- Two of these hold the ends of a swinging shaft on the back of a door, 400 a year. The shaft carries a light frame that counts panels.
- Datum: the shaft's axis, at the shoulder where it steps from 10 to 8 mm; "outward" is towards the shaft's end.
- Bearing: type 688, 8 x 16 x 5, its inner ring against that shoulder. The 8 mm end runs on outward to an arm.
- The two blocks must also keep the shaft from moving endways.
- Door plate: its back is 22 from the axis. It has two M4 threads, 8.5 deep, 6 outward of the shoulder and 13.5 to either side of the axis.
- Load: a belt pulls the shaft parallel to the door with at least 50 N (0.8 N m on a 15.9 mm radius), mostly on one block.
- Motion: 16° at 20°/s.
- Room: a cover 23 behind the axis and 16.5 outward of the shoulder.

The load is small; what matters is a true seat for the bearing, 22 mm off the door. I mill the block from 6061 and bore the seat 0.01 mm under the bearing's 16 mm, so the outer ring is held by a light press.

The seat is 5 mm deep and opens towards the shaft's middle. Behind it a 14 mm bore leaves a shoulder that touches only the outer ring and lets the shaft's end pass. With one block at each end, the two shoulders trap the shaft between them, and no clips are needed.

Both screws run the full 33 mm height, one on each side of the bearing. The 38 mm width leaves 3.25 mm of metal between screw hole and seat, and the same outside the hole. A thickness of 12 mm puts the screws in its middle.

The block's two screw sides are alike, so one piece serves both ends. It is anodised with the seat masked, to keep the bore's size.

The model, in build123d:

```python
"""Pivot block."""

from collections import namedtuple
from build123d import *

BEARING_TIGHT = 0.01
CLEARANCE = {2.5: 2.9, 3: 3.4, 4: 4.5, 5: 5.5, 6: 6.6, 8: 9}
CAP_HEAD = {2.5: 4.5, 3: 5.5, 4: 7, 5: 8.5, 6: 10}


def both(v, about=0):
    return about - v, about + v


def grid(us, vs):
    return [(u, v) for u in us for v in vs]


Bearing = namedtuple("Bearing", "bore outside width shoulder inner_ring outer_ring")
BEARING = {608: Bearing(8, 22, 7, 18, 12.5, 13), 626: Bearing(6, 19, 6, 16, 10.2, 10.7), 688: Bearing(8, 16, 5, 14, 10.6, 11)}
DOOR_T = 14
MAPPER_Y = 36
PIVOT_BLOCK_T = 12
PIVOT_BLOCK_TOP = 11
PIVOT_SCREW_Z = 13.5
CUT = Mode.SUBTRACT
FROM_FOOT = (Align.CENTER, Align.CENTER, Align.MIN)
WAY = {"+x": (1, 0, 0), "-x": (-1, 0, 0), "+y": (0, 1, 0), "-y": (0, -1, 0), "+z": (0, 0, 1), "-z": (0, 0, -1)}
ORIGIN = [(0, 0, 0)]


def on_x(x, points):
    return [(x, u, v) for u, v in points]


def seat(point, way="+z", x=None):
    """A place whose z points along way."""
    z = Vector(WAY.get(way, way))
    return Plane(point, WAY.get(x, x) or ((0, 1, 0) if abs(z.X) > 0.01 else (1, 0, 0)), z).location


def seats(points, way="+z", x=None):
    return [seat(p, way, x) for p in points]


def block(x0, x1, y0, y1, z0, z1, mode=Mode.ADD):
    with Locations((x0, y0, z0)):
        Box(x1 - x0, y1 - y0, z1 - z0, align=Align.MIN, mode=mode)


def rod(d, points, way, length, mode=Mode.ADD):
    with Locations(*[Plane(p, z_dir=WAY.get(way, way)) for p in points]):
        Cylinder(d / 2, length, align=FROM_FOOT, mode=mode)


def drill(d, points, way, depth):
    rod(d, points, way, depth, CUT)


def clear(m, points, way, depth, bore=0, sunk=False):
    """Clearance holes for M screws: plain, counterbored so deep, or countersunk."""
    drill(CLEARANCE[m], points, way, depth)
    if bore:
        drill(CAP_HEAD[m] + 1, points, way, bore)
    if sunk:
        with Locations(*seats(points, way)):
            Cone(1.12 * m, m / 2, 0.62 * m, align=FROM_FOOT, mode=CUT)


def lead_in(d, points, way, size=0.5):
    """Chamfers the mouths of seats."""
    with Locations(*seats(points, way)):
        Cone(d / 2 + size, d / 2, size, align=FROM_FOOT, mode=CUT)


def bearing_seat(number, points, way, depth, through, tight=BEARING_TIGHT):
    """A bored seat with its lead-in, and a shoulder that touches the outer ring only."""
    drill(BEARING[number].shoulder, points, way, through)
    drill(BEARING[number].outside - tight, points, way, depth)
    lead_in(BEARING[number].outside - tight, points, way)


width, foot = 38, DOOR_T - MAPPER_Y
with BuildPart() as p:
    block(foot, PIVOT_BLOCK_TOP, *both(width / 2), 0, PIVOT_BLOCK_T)
    bearing_seat(688, ORIGIN, "+z", BEARING[688].width, PIVOT_BLOCK_T)
    clear(4, on_x(foot, grid(both(PIVOT_SCREW_Z), [PIVOT_BLOCK_T / 2])), "+x", PIVOT_BLOCK_TOP - foot)

result = p.part
```
